Design the rear half of a toy robot's left forearm. With the front half it encloses the wrist and forms the elbow's tongue.

- Datum: the elbow's axis, in the seam, at the middle of the upper arm's fork. The arm hangs down.
- Fork: 15 mm wide, closed 9.6 mm above the axis; its prongs end 9.5 mm below. Each prong has an 8.3 mm seat that ends 12 mm from the middle, with an 8 x 1.5 mm rubber ring in a recess at its mouth, 10.4 mm in diameter and 2 mm deep.
- The elbow bends forward only. This half must stop it from bending back.
- Front half: its rim runs from 10.6 to 64 mm below the axis, 15 mm inboard to 31.5 mm outboard; between 16 and 25 mm outboard it rises to 6 mm above the axis. It has 5.2 mm bosses, 1 mm proud, at 26 mm down on the middle line, and at 49 mm down, 6.5 mm outboard. They take 2.6 x 8 screws.
- Fist: a neck 12 mm square, 6 mm outboard, enters from below. A 16 mm square flange on it lies inside, 1.85 mm above the forearm's lower edge. It must not turn.
- 100,000 a year; rough play.

The back stop comes from the tongue itself. It is 14.6 mm wide and square behind, ending 0.05 mm below the fork's closed end. Bent back, its corner meets the fork after one or two degrees. No separate stop is needed.

The tongue is hollow. Half of an 8 mm trunnion stands out from each of its side walls and reaches into the prong there, where the rubber ring grips it.

At the wrist half of a 12.2 mm square opening takes the fist's neck. The lower wall is 1.6 mm thick, so the flange lies above it with 0.25 mm of play. The square holds the fist from turning.

ABS suits rough play and is injection moulded with 1.6 mm walls. Two wells run in from behind: each has a socket for the front half's boss, 1.6 mm of plastic under the screw's head, and a sunk head that stays out of sight. The body is 16 mm deep with slanted faces, and raised plates on the outer side follow the rim. All of it leaves the mould straight back.

The part in CadQuery (millimetres):

```python
"""Left forearm back.

The origin is the robot's: the elbow's axis lies at z = 198, the fork's middle at x = 78.5 and the seam at y = 0. x grows outboard, y to the rear, z up.
"""

import math
import cadquery as cq

WALL = 1.6  # shells
THIN = 1.2  # round the screws' wells
DRAFT, SLIGHT = 1.5, 0.7  # on walls; on ribs, bosses and bores
PLAY = 0.2  # running fits between mouldings
LINE_W, LINE_DEEP = 0.6, 0.35  # panel lines
CLEAR_D, BOSS_D, WELL_D = 2.9, 5.2, 5.4
SEAT = 1.6  # plastic under a screw's head
SPIGOT = 1.0  # a boss enters its well by so much, and locates the halves
FAR = 70  # beyond any wall


def rect(u0, u1, v0, v1, r=0):
    return [(u0, v0, r), (u1, v0, r), (u1, v1, r), (u0, v1, r)]


def neighbours(points):
    flat = [cq.Vector(*p[:2]) for p in points]
    return list(zip(flat[-1:] + flat[:-1], flat, flat[1:] + flat[:1]))


def shrunk(points, by):
    """The outline (convex, counterclockwise) moved inward."""
    out = []
    for (o, p, q), (_, _, r) in zip(neighbours(points), points):
        a, b = (p - o).normalized(), (q - p).normalized()
        moved = p + cq.Vector(0, 0, 1).cross(a + b) * (by / (1 + a.dot(b)))
        out.append((moved.x, moved.y, r and max(r - by, min(r, 0.3))))
    return out


def corners(points):
    """Start, middle and end of each rounded corner."""
    out = []
    for (o, p, q), (_, _, r) in zip(neighbours(points), points):
        half = (p - o).getAngle(q - p) / 2
        back, w = r * math.tan(half), math.cos(half)
        a, b = p - (p - o).normalized() * back, p + (q - p).normalized() * back
        out.append((a, ((a + b) * 0.5 + p * w) * (1 / (1 + w)), b))
    return out


def outline(points, h):
    """The closed wire of an outline, at height h."""
    edges, rounds = [], corners(points)
    at = lambda p: cq.Vector(p.x, h, p.y)
    for (a, middle, b), following in zip(rounds, rounds[1:] + rounds[:1]):
        if (b - a).Length > 1e-6:
            edges.append(cq.Edge.makeThreePointArc(at(a), at(middle), at(b)))
        edges.append(cq.Edge.makeLine(at(b), at(following[0])))
    return cq.Wire.assembleEdges(edges)


def tiers(*levels):
    """A faceted loft through (height, outline) levels."""
    return cq.Solid.makeLoft([outline(points, h) for h, points in levels], True)


def taper(depth, draft=DRAFT):
    return abs(depth) * math.tan(math.radians(draft))


def pad(points, h0, h1, draft=DRAFT, bevel=0):
    """An outline extruded from h0 to h1 with draft; its far edge bevelled."""
    h = h1 - bevel
    side = taper(h - h0, draft)
    levels = [(h0, points), (h, shrunk(points, side))]
    if bevel:
        levels.append((h1, shrunk(points, side + bevel)))
    return tiers(*levels)


def mound(points, height, inset=0.0, bevel=0, draft=DRAFT):
    """A flat-topped part of a shell. inset moves all of it inward, and then it starts below the parting, to hollow the first."""
    return pad(shrunk(points, inset), -0.3 * inset, height - inset, draft, bevel and max(bevel - 0.6 * inset, 0))


def well_walls(places):
    r, h0 = WELL_D / 2 + THIN, -2
    return [
        cq.Solid.makeCone(r, r + taper(FAR - h0, SLIGHT), FAR - h0, cq.Vector(u, h0, v), cq.Vector(0, 1, 0))
        for u, v in places
    ]


def well(u, v):
    """Socket for the boss, clearance hole and counterbore."""
    seat, clear, sunk = BOSS_D / 2 + 0.03, CLEAR_D / 2, WELL_D / 2
    return (
        cq.Workplane("XY", origin=(u, SPIGOT, v))
        .polyline([
            (0, -2), (seat + 0.25, -2), (seat, 0), (clear, 0), (clear, SEAT),
            (sunk, SEAT), (sunk + taper(FAR, SLIGHT), FAR), (0, FAR),
        ])
        .close()
        .revolve(360, (0, 0, 0), (0, 1, 0))
    )


ELBOW_Z = 198
ARM_X = 78.5
UPPER_H = 10.5
FORK_W = 15
ELBOW_R = 9.5
TRUNNION_D = 8
FOREARM_TOP, WRIST_Z, FIST_X, WRIST_W = ELBOW_Z - UPPER_H - 0.1, 134, 84.5, 12
FOREARM = [(70, WRIST_Z, 2), (102, WRIST_Z, 2), (104, 149, 8), (102.5, FOREARM_TOP, 1), (63.5, FOREARM_TOP, 2), (63.5, 162, 30)]
FOREARM_FACE = [(72, 143, 1), (97.5, 143, 1), (98.5, 152, 4), (97, FOREARM_TOP - 1.5, 1), (67, FOREARM_TOP - 1.5, 1.5), (67, 163, 24)]
FOREARM_H = 16
FOREARM_SCREWS = [(ARM_X, 172), (85, 149)]


def forearm_body(inset=0.0):
    low, knee = -0.3 * inset, 10.5 - 0.4 * inset
    return tiers(
        (low, shrunk(FOREARM, inset)),
        (knee, shrunk(FOREARM, inset + taper(knee - low, 1))),
        (FOREARM_H - inset, shrunk(FOREARM_FACE, 0.5 * inset)),
    )


def forearm_form(inset=0.0):
    u0, u1 = ARM_X - FORK_W / 2 + PLAY, ARM_X + FORK_W / 2 - PLAY
    # square behind: the heel stops the elbow
    tongue = mound(rect(u0, u1, 180, ELBOW_Z + ELBOW_R + 0.05), ELBOW_R - 0.5, inset, draft=SLIGHT)
    guard = mound([(94.5, 170, 1), (103.6, 170, 1), (103.6, 197, 8), (99.5, 204, 2.5), (94.5, 204, 1)], 10, inset, bevel=1.6)
    plates = [
        mound([(96, 172, 1), (108.5, 173, 2), (108.5, 192.5, 3), (104, 195.5, 1), (96, 195.5, 1)], 7.5, inset, bevel=1.2),
        mound([(96, 138, 1), (107, 139, 3), (110, 150, 10), (109, 169.5, 2), (96, 170.5, 1)], 8.5, inset, bevel=1.2),
    ]
    return forearm_body(inset).fuse(tongue, guard, *plates)


reach = FORK_W / 2 + 4.2
trunnion = (
    cq.Workplane("XY", origin=(ARM_X, 0, ELBOW_Z))
    .polyline([
        (-reach - 0.3, 0), (-reach, TRUNNION_D / 2 - 0.4), (-reach + 0.4, TRUNNION_D / 2),
        (reach - 0.4, TRUNNION_D / 2), (reach, TRUNNION_D / 2 - 0.4), (reach + 0.3, 0),
    ])
    .close()
    .revolve(360, (0, 0, 0), (1, 0, 0))
    .intersect(
        cq.Workplane("XY", origin=(ARM_X, 0, ELBOW_Z)).box(60, 9, 40, centered=(True, False, True))
    )
)

line_r = (LINE_W - 0.15) / 2
panel_line = pad(rect(67, 103.5, 146.2 - line_r, 146.2 + line_r), 11, FAR, -0.6).cut(forearm_body(LINE_DEEP))

hollow = forearm_form(WALL).cut(*well_walls(FOREARM_SCREWS))

wrist_r = WRIST_W / 2 + 0.1
wrist_notch = pad(rect(FIST_X - wrist_r, FIST_X + wrist_r, 110, WRIST_Z + 3), -1, wrist_r, SLIGHT)

result = (
    cq.Workplane(obj=forearm_form())
    .union(trunnion, clean=False)
    .cut(cq.Workplane(obj=panel_line), clean=False)
    .cut(cq.Workplane(obj=hollow), clean=False)
    .cut(cq.Workplane(obj=wrist_notch), clean=False)
)
for u, v in FOREARM_SCREWS:
    result = result.cut(well(u, v), clean=False)
```
